A 13.8 kg battery rides on a flat sheet drawer that slides out through the tail of a robot's hull, and a pair of these supports carries the drawer off the hull's floor. The floor is aluminium; the tail opening's sill is 14 mm above it, and the drawer must pass over that sill without touching. Measured forward from the tail wall's inner face, the battery covers 31 to 197 mm; each support lies on a line 62 mm from the hull's middle, under a solid strip of the drawer that is 54 mm wide. Rain may reach it, and vertical jolts of 3 g are usual. That makes 60 a year.

The height decides this part: the drawer has to run just above a 14 mm sill. Square tube of 15 mm is a stock size and gives 1 mm of clearance with no machining, so the part is a piece of 6061-T6 tube, sawn to length and welded to the floor.

It is 164 mm long, nearly the battery's 166 mm. It starts 12 mm behind the battery's front edge and runs 10 mm past its rear edge, toward the sill, so the drawer is held up close to the opening.

A jolt of 3 g puts 13.8 × 9.81 × 3 / 2 = 203 N on each skid, spread along its top, so a 1.5 mm wall is ample. The tube weighs about 36 g, where a solid bar would weigh 100.

The part in build123d (millimetres):

```python
"""Battery skid. Carries the drawer 1 mm above the tail opening's sill.
x runs toward the tail, whose wall has its inner face at x = 491; y = z = 0 is the tube's axis, 7.5 mm above the floor."""

from build123d import *

SKID = 15
SKID_XS = (306, 470)
CUT = Mode.SUBTRACT


def outline(corners, plane=Plane.XY):
    """A sketch through corners (x, y) or (x, y, radius)."""
    turning = sum(a[0] * b[1] - b[0] * a[1] for a, b in zip(corners, [*corners[1:], corners[0]]))
    with BuildSketch(plane) as sketch:
        Polygon(*[c[:2] for c in corners][::1 if turning > 0 else -1], align=None)
        for x, y, radius in [c for c in corners if len(c) > 2]:
            fillet(sketch.vertices().sort_by_distance((x, y, 0))[0], radius)
    return sketch.sketch


def rectangle(x0, x1, y0, y1, radius=0):
    return [(x, y, radius)[:3 if radius else 2] for x, y in ((x0, y0), (x1, y0), (x1, y1), (x0, y1))]


def slab(corners, start, end, plane=Plane.XY, mode=Mode.ADD):
    """An outline extruded from start to end along the plane's normal."""
    extrude(outline(corners, plane.offset(start)), end - start, dir=plane.z_dir, mode=mode)


def square(size, radius=0, x=0, y=0):
    return rectangle(x - size / 2, x + size / 2, y - size / 2, y + size / 2, radius)


def square_tube(size, wall, start, end, radius=0):
    """Stock tube along x."""
    slab(square(size, radius), start, end, Plane.YZ)
    slab(square(size - 2 * wall, max(radius - wall, 0)), start, end, Plane.YZ, CUT)


with BuildPart() as skid:
    square_tube(SKID, 1.5, *SKID_XS)

result = skid.part
```
